- Sits on the foot of a chair's lifting ram. It guides the ram in its cylinder, and carries the seat while it turns at its lowest place.
- Datum: the flat iron floor on which it lands.
- Ram's foot: 21.95 mm diameter, end face 5 mm above the floor, M6 thread on the axis for an ISO 10642 screw, M6 × 16. The lips of a cup seal begin 15 mm above the floor.
- Honed steel cylinder: 30 mm bore, beginning 8 mm above the floor. Below it the room in the iron is 31 mm in diameter, so oil can pass round the landed ring.
- Oil enters from the side, through a 5 mm hole centred 5 mm above the floor, and must be able to lift the landed ram.
- Loads: 2,000 N of thrust while turning; 5.8 kN sideways at full height, sliding.
- Always in mineral oil. 4,000 a year.

Two sliding duties against steel and iron call for a bearing metal, so the ring is phosphor bronze, turned from bar and tumbled.

It is 29.95 mm across, 0.05 mm under the bore, and 14.4 mm long, which leaves 0.6 mm to the cup's lips. The side load is then 5,800 / (29.95 × 14.4) = 13 MPa. A 22 mm pocket takes the ram's foot. Pocket and outside are turned in one chucking, so the ram runs true in its cylinder.

The 5 mm web below the foot is the thrust bearing. The countersink sets the screw's head 0.5 mm under the face, so that only bronze touches the floor. Some 436 mm² remain, and 2,000 N gives 4.6 MPa. A slot 4 mm wide and 1.5 mm deep right across the face lets oil in under the landed ring.

CAD program (CadQuery, mm):

```python
"""Guide ring."""

import cadquery as cq

RUN = 0.05
EDGE = 0.5
BORE = 30
FOOT_D = 22
GUIDE_L, GUIDE_WEB, OIL_SLOT_W, OIL_SLOT_DEPTH = 14.4, 5, 4, 1.5  # the guide ring is also the thrust bearing of the lowered chair
FOOT_HOLE = 6.6
FOOT_HEAD_D = 13.44
FOOT_SUNK = 0.5

ring = (
    cq.Workplane("XY")
    .circle((BORE - RUN) / 2)
    .extrude(GUIDE_L)
    .faces("<Z")
    .edges()
    .chamfer(EDGE)
    .faces(">Z")
    .workplane()
    .hole(FOOT_D, GUIDE_L - GUIDE_WEB)
    .faces("<Z")
    .workplane()
    .cskHole(FOOT_HOLE, FOOT_HEAD_D + 2 * FOOT_SUNK, 90)
)

oil_slot = cq.Workplane("XY").box(2 * BORE, OIL_SLOT_W, OIL_SLOT_DEPTH, centered=(True, True, False))
ring = ring.cut(oil_slot)  # lets the oil under the landed ram

result = ring
```
